Two roller chains carry pallets along a short conveyor. Each chain needs a quiet, low-friction track under its loaded run.

- Chain: 08B-1, pitch 12.7 mm, rollers 8.51 mm across, 7.75 mm between the inner plates, plates 11.8 mm high.
- It runs in an aluminium channel 19 mm wide and 10 mm deep. From the channel's floor, the rollers' undersides are 6.8 mm up and the plates' lower edges 5.1 mm.
- The floor is 824 mm long, with sprockets beyond both ends. It has M3 threads at its middle and 20 mm to either side.
- Load: 960 N on each chain at 6 m/min.
- The hall varies between 15 and 30 °C.
- 48 tracks a year.

If the chain's plates slid, friction would be high, so the track lifts the chain by its rollers. A rib 7.2 mm wide fits between the inner plates with 0.27 mm on each side. Its top is 6.7 mm above the floor, and the 4 mm base stays about 1.1 mm below the plates. With some 64 rollers on the strip, each carries 960 / 64 = 15 N.

Acetal runs well against steel, and this section is sold as chain guide, so I only saw it to 820 mm, then drill and countersink it. Acetal grows more than aluminium: over half the length and 15 K, about 410 x 0.000087 x 15 = 0.5 mm. The three M3 screws therefore sit together at the middle, and each end has 2 mm to spare. The chain itself keeps the ends down.

The model, in FreeCAD:

```python
"""Chain strip. It is screwed down at its middle only, so both ends are free to grow in the rail's channel, where the chain keeps them down.
Here y runs up from the channel's floor, and z along the track from its middle."""

import FreeCAD as App
import Part
from FreeCAD import Vector

FRONT = Vector(0, -1, 0)
CLEAR = {3: 3.4, 4: 4.5, 5: 5.5, 6: 6.6, 8: 9, 10: 10.5}
COUNTERSINK = 2.24  # times the thread
CHANNEL_W = 19
CHAIN_STRIP_L, CHAIN_STRIP_T, CHAIN_RIB, CHAIN_STRIP_SCREWS = 820, 4, (7.2, 6.7), (-20, 0, 20)


def hole(shape, mouths, into, d, depth, sink=0):
    """Round holes. sink: across the 90 degree mouth."""
    for mouth in mouths:
        shape = shape.cut(Part.makeCylinder(d / 2, depth, mouth, into))
        if sink:
            shape = shape.cut(Part.makeCone(sink / 2, d / 2, (sink - d) / 2, mouth, into))
    return shape


def countersunk(shape, mouths, into, size, depth):
    return hole(shape, mouths, into, CLEAR[size], depth, sink=COUNTERSINK * size)


def chain_strip_section(z):
    """The chain's rollers run on the rib, so that a loaded pallet, 1920 N, asks 215 N of the two chains; dry and sliding, about 550 N."""
    x, rib_x, rib_y = (CHANNEL_W - 1) / 2, CHAIN_RIB[0] / 2, CHAIN_RIB[1]
    points = [
        (-x, 0), (x, 0), (x, CHAIN_STRIP_T), (rib_x, CHAIN_STRIP_T), (rib_x, rib_y),
        (-rib_x, rib_y), (-rib_x, CHAIN_STRIP_T), (-x, CHAIN_STRIP_T), (-x, 0),
    ]
    return Part.Face(Part.makePolygon([Vector(px, py, z) for px, py in points]))


strip = chain_strip_section(-CHAIN_STRIP_L / 2).extrude(Vector(0, 0, CHAIN_STRIP_L))
strip = countersunk(strip, [Vector(0, CHAIN_RIB[1], z) for z in CHAIN_STRIP_SCREWS], FRONT, 3, CHAIN_RIB[1])

result = strip
Part.show(result)
```
